Twelve of these magnetise the teeth of a servo motor's stator; 120,000 are needed a year. Each tooth is 6.5 wide over its insulation and straight for 78; beyond that, the crowns of its end caps are half-round with a radius of 3.25. Cheeks limit the winding to between 22.35 and 34.55 from the motor's axis. The next teeth stand at 30° to either side and carry the same winding. The core's sheets are whole rings, and each slot opens to the bore by only 1.2. At stall 6.1 A crest flows, and each tooth then needs 290 ampere-turns; peaks reach 19 A. Both ends must leave at the rear, parallel to the axis, and reach 17.5 behind the 76 mm stack. There they meet copper links at 36.45 from the axis along the tooth, 3.7 to one side of its middle and 6.3 to the other. The links' eyes, 0.8 in bore, are crimped onto bare copper from 12 behind the stack. The whole is potted in epoxy afterwards.

290 / 6.1 gives 48 turns. I use enamelled copper of 0.8 mm, 0.84 over the enamel. While the motor turns, that crest means 4.3 A rms, or 8.6 A/mm². At stall a phase held at its crest carries the full 6.1 A steadily, or 12.1 A/mm² and twice the heat, which relies on the potting to take the heat away.

At a pitch of 0.86, fourteen turns fill 12.04 of the 12.2 between the cheeks. The layers hold 14, 14, 10 and 10 turns: a fourth layer of 14 would cross the midline to the next tooth. As laid, neighbouring coils stay about 0.65 apart. Four layers bring the wire back to the yoke side, where both ends step outward and rise to the links. Over its enamel the wire is 0.04 too thick for the links' eyes, and would make no contact in them, so the last 5.5 of each end is stripped to the 0.8 copper before the links go on. The wire moves from turn to turn at the rear, so the front ends lie as plain half circles.

A winding machine lays the wire directly on the tooth. It needs free access round that tooth, so the core has to be open while it is wound. A whole ring is not: a needle for 0.84 wire passes neither the 1.2 slot mouths nor the 0.65 between coils. I therefore ask the designer of the sheets to split the ring through the yoke, 15° to either side of each tooth, into twelve segments, each with its sheets bonded or interlocked into one stack. Until that is done, no coil can be wound. The segments are wound singly and then closed into the ring, before the links go on and the housing is shrunk over it. The coil suits this: its wire stays about 0.32 inside the cut on either side. One coil takes about 9 m of wire.

The model, in FreeCAD:

```python
"""Coil."""

import math
import FreeCAD as App
import Part
from FreeCAD import Vector

STACK = 76
COPPER_D, WIRE_D = 0.8, 0.84  # the wire bare, and over its enamel
WIRE_PITCH = 0.86
LAYERS = (14, 14, 10, 10)
FIRST_TURN = (34.05, 3.7)  # along the tooth and across it
TAIL_R, TAIL_TOP = 1.2, 17.5
LINK_AT = 12  # behind the stack; from here the ends are bare
CAP_T = 1
TAIL_X = FIRST_TURN[0] + 2 * TAIL_R
START_TAIL = (TAIL_X, FIRST_TURN[1])
END_TAIL = (TAIL_X, -FIRST_TURN[1] - (len(LAYERS) - 1) * WIRE_PITCH)


def coil_path():
    """Start and bends (from, middle, to) of the wire, with straights between them. It crosses from turn to turn at the rear."""
    turns, x = [], FIRST_TURN[0]
    for layer, count in enumerate(LAYERS):
        for k in range(count):
            x += WIRE_PITCH * (k > 0) * (1 if layer % 2 else -1)
            turns.append((x, FIRST_TURN[1] + layer * WIRE_PITCH, layer * WIRE_PITCH))
    rear, r, q = STACK + CAP_T, TAIL_R, TAIL_R * math.sqrt(0.5)

    def tail(y):
        x = FIRST_TURN[0]
        return [[(x, y, rear), (x + r - q, y, rear + q), (x + r, y, rear + r)], [(x + r, y, rear + r), (x + r + q, y, rear + 2 * r - q), (x + 2 * r, y, rear + 2 * r)]]

    bends = [bend[::-1] for bend in tail(START_TAIL[1])[::-1]]
    for (x, y, lift), after in zip(turns, [*turns[1:], None]):
        bends.append([(x, y, -CAP_T), (x, 0, -CAP_T - y), (x, -y, -CAP_T)])
        if after:
            z = rear + lift + 0.6 * (after[2] - lift)
            bends.append([(x, -y, z), ((x + after[0]) / 2, (after[1] - y) / 2, z + math.hypot(after[0] - x, after[1] + y) / 2), (*after[:2], z)])
    return (*START_TAIL, STACK + TAIL_TOP), bends + tail(END_TAIL[1]), (*END_TAIL, STACK + TAIL_TOP)


start, bends, end = coil_path()
edges = []
here = start
for bend in bends:
    if math.dist(here, bend[0]) > 0.01:
        edges.append(Part.LineSegment(Vector(*here), Vector(*bend[0])).toShape())
    edges.append(Part.Arc(*[Vector(*p) for p in bend]).toShape())
    here = bend[2]
edges.append(Part.LineSegment(Vector(*here), Vector(*end)).toShape())
wire = Part.Wire(edges)

profile = Part.Wire([Part.Circle(Vector(*start), Vector(0, 0, 1), WIRE_D / 2).toShape()])
coil = wire.makePipeShell([profile], True, False)

# the enamel that is stripped from both ends
enamel = []
for x, y in (START_TAIL, END_TAIL):
    base, height = Vector(x, y, STACK + LINK_AT), TAIL_TOP - LINK_AT + 1
    enamel.append(Part.makeCylinder(WIRE_D, height, base).cut(Part.makeCylinder(COPPER_D / 2, height, base)))
coil = coil.cut(enamel)

result = coil
Part.show(result)
```
